Two motor controllers of a 24 V truck share one negative connection with the battery. Please design the conductor between them. Their negative terminals, M8 threads with 20 mm faces, lie at the same height, 550 mm apart. Counting from the middle, three cable lugs for M8 bolts also join on this line: the battery's at +105 mm, and two small returns at −54 and −170 mm. The pump's controller is at −275 mm and the traction controller at +275 mm. The main fuse is 300 A. A positive conductor runs parallel, its lower edge 27.5 mm above the terminals' line; keep at least 10 mm of air to it. The cabinet is closed, dry and warm. One per truck, 150 a year.

All five connections lie on one line, so a straight flat bar is enough. I take copper for its low resistance in a warm, closed cabinet, and tin it so the bolted joints don't tarnish.

The section is 25 × 4 mm. At the fuse's 300 A that is 3 A/mm², and 4.7 A/mm² beside a hole. The longest run at full current is 380 mm, from the battery's lug to the pump controller. It has about 66 µΩ and drops 20 mV.

At 25 mm wide the bar covers the terminals' 20 mm faces and stays 15 mm below the positive conductor. It is 575 mm long, half a width past each terminal, with 4 mm corner radii.

Five 9 mm holes take the M8 screws and bolts. The bar is cut by laser, which needs no tool at this quantity.

The model, in build123d:

```python
"""Minus bar. x counts from the middle; the terminals' line is at y = 775, its height above the ground; the face at z = 0 lies on the terminals."""

from build123d import *

def grid(xs, ys):
    return [(x, y) for x in xs for y in ys]


CLEAR = {3: 3.4, 4: 4.5, 5: 5.5, 6: 6.6, 8: 9, 10: 11, 12: 13.5, 16: 17.5, 20: 22}
CONTROLLER_AT = [(-275, 770), (275, 770)]
MINUS_Z = 5
BUS_W, BUS_T = 25, 4


def field(x0, x1, y0, y1, r=0, mode=Mode.ADD):
    with Locations(((x0 + x1) / 2, (y0 + y1) / 2)):
        RectangleRounded(x1 - x0, y1 - y0, r, mode=mode) if r else Rectangle(x1 - x0, y1 - y0, mode=mode)


def holes(d, points):
    with Locations(*points):
        Circle(d / 2, mode=Mode.SUBTRACT)


MINUS_SCREWS = [(y, z + MINUS_Z) for y, z in CONTROLLER_AT]
MINUS_LUGS = grid((-170, -54, 105), (MINUS_SCREWS[0][1],))  # returns of steering drive, converter and battery
screws = MINUS_SCREWS
lugs = MINUS_LUGS

(y0, z), (y1, _) = screws[:2]
with BuildPart() as bar:
    with BuildSketch():
        field(y0 - BUS_W / 2, y1 + BUS_W / 2, z - BUS_W / 2, z + BUS_W / 2, 4)
        for y, top in screws[2:]:
            field(y - BUS_W / 2, y + BUS_W / 2, z - BUS_W / 4, top + BUS_W / 2, 4)
        holes(CLEAR[8], screws + lugs)
    extrude(amount=BUS_T)

result = bar.part
```
